Each wing panel has two metal spar caps, and they need a shear member between them. Measure y outward from the panel's root face and z from the wing's reference line.

The caps' inner faces lie at z +61 and −11 at the root and taper straight to +24 and −3 at y 1,925, where the tip rib closes the wing. The spar line is skewed 3° to the ribs. Ribs cross it at y 3 to 8, 134 to 139, 415 to 431, 780 to 786, 1,140 to 1,146 and 1,488 to 1,494; they are dropped in from above, and rib and spar member share the depth. From y 8 to 550 a doubler is glued to each face.

At 3.8 g the shear is 1.2 kN just outside y 431, 0.96 kN at y 635, and fades to nothing at the tip. Two per aircraft, 60 a year.

The caps take the bending, so this piece needs shear strength and straight glue edges. One ply of 6 mm birch plywood, cut by laser, runs the full length of about 1.92 m and tapers from 72 to 26 mm.

Six slots from the upper edge take the ribs; the first is open at the root end. They take up only the upper third of the depth, because the web carries more across the joint than the ribs do. Each slot is widened a little for the 3° skew.

Fourteen holes lighten the web outside the doublers, where the load has dropped. They shrink with the chord from 22 to 12 mm. At the first one, at y 635, 35 mm of height is left: 960 / (35 × 6) = 4.6 MPa on average, about half of what birch plywood takes in shear. There are no holes inboard, where the joint to the fuselage loads the web most.

CAD program (build123d, mm):

```python
"""Spar web."""

import math
from build123d import *

LEFT, RIGHT = -1, 1
SIDES = (LEFT, RIGHT)
PLY = 6
BOND = 0.1
SLOT_PLAY = 0.2
WING_Y = 169
SPAN = 4200
PANEL = SPAN // 2 - WING_Y
ROOT_CHORD, TIP_CHORD, TIP_SETBACK = 670, 280, 15
CAMBER, CAMBER_AT, WING_THICK, EDGE_THICK = 0.04, 0.4, 0.12, 0.005
WING_WALL = 1.2
SPAR_AT, CAP_HALF, CAP_T = 0.3, 0.035, 2  # the first two are parts of the chord
RIB_T = 5
RIB_CHEEK = 2
RIBS = {"root": (3, RIB_T), "gear": (134, RIB_T), "socket": (417, 12), "flap": (780, PLY), "break": (1140, PLY), "outer": (1488, PLY),
        "tip": (PANEL - PLY, PLY)}
LAP_RISE = 0.018
DOUBLER_END = 550


def steps(start, end, count):
    return [start + (end - start) * k / count for k in range(count + 1)]


def patch(x, y, radius=0, mode=Mode.SUBTRACT):
    """A rectangle between two ranges in the open sketch."""
    with Locations((sum(x) / 2, sum(y) / 2)):
        if radius:
            RectangleRounded(abs(x[1] - x[0]), abs(y[1] - y[0]), radius, mode=mode)
        else:
            Rectangle(abs(x[1] - x[0]), abs(y[1] - y[0]), mode=mode)


def holes(d, *spots):
    with Locations(*spots):
        Circle(d / 2, mode=Mode.SUBTRACT)


def polygon(corners, radius=0):
    """A face through corners; radius rounds them all."""
    area = sum(a[0] * b[1] - a[1] * b[0] for a, b in zip(corners, [*corners[1:], corners[0]]))
    with BuildSketch(mode=Mode.PRIVATE) as outline:
        Polygon(*(corners if area > 0 else corners[::-1]), align=None)
        if radius:
            fillet(outline.vertices(), radius)
    return outline.sketch


def half_thickness(at, thick, edge):
    """NACA four-digit thickness at a part of the chord, with a trailing edge that is edge thick."""
    return 5 * thick * (0.2969 * math.sqrt(at) - 0.126 * at - 0.3516 * at ** 2 + 0.2843 * at ** 3 - 0.1036 * at ** 4) + at * edge / 2


def chord(y):
    return ROOT_CHORD + (TIP_CHORD - ROOT_CHORD) * y / PANEL


def chord_x(at, y):
    return TIP_SETBACK * y / PANEL + at * chord(y)


def web_skew(at):
    return (chord_x(at, 0) - chord_x(at, PANEL)) / PANEL


def ordinate(at, up):
    """The height of the upper (1) or lower (-1) face, or of the mean line (0), in parts of the chord."""
    reach = CAMBER_AT if at < CAMBER_AT else 1 - CAMBER_AT
    return CAMBER * (1 - ((at - CAMBER_AT) / reach) ** 2) + up * half_thickness(at, WING_THICK, EDGE_THICK)


SPAR_SPAN = (sum(RIBS["root"]), RIBS["tip"][0])
SPAR_SKEW = web_skew(SPAR_AT)


def cap_level(y, up, depth=0.0):
    """The outer face of a spar cap, or depth further in."""
    return up * (min(up * ordinate(SPAR_AT + end * CAP_HALF, up) for end in SIDES) * chord(y) - WING_WALL - BOND - depth)


def lap_level(y):
    """Where web and rib are halved together: the web keeps two thirds of its depth."""
    return (ordinate(SPAR_AT, 0) + LAP_RISE) * chord(y)


def rib_faces(name):
    y, thickness = RIBS[name]
    cheek = RIB_CHEEK * (name == "socket")
    return y - cheek, y + thickness + cheek


def web(start, end, width, lightened=()):
    """One ply of a web that is so wide in all, slotted for the ribs that it crosses."""
    stretch, play = math.hypot(1, SPAR_SKEW), (width * SPAR_SKEW + SLOT_PLAY) / 2
    ends = (start + play, end - play)
    with BuildPart() as piece:
        with BuildSketch():
            add(polygon([(y * stretch, cap_level(y, up, CAP_T + 0.05)) for y, up in ((ends[0], -1), (ends[1], -1), (ends[1], 1), (ends[0], 1))]))
            for y, outer in map(rib_faces, RIBS):
                if start <= y < end:
                    patch((y * stretch - play, outer * stretch + play), (lap_level(y), 100))
            for y in lightened:
                holes(round(chord(y) * 0.04), (y * stretch, ordinate(SPAR_AT, 0) * chord(y)))
        extrude(amount=PLY)
    return piece.part


bays = [y for y, _ in RIBS.values() if y >= RIBS["socket"][0]]

result = web(RIBS["root"][0], SPAR_SPAN[1], PLY, [y for start, end in zip(bays, bays[1:]) for y in steps(start, end, 5)[1:-1] if y > DOUBLER_END + 20])
```
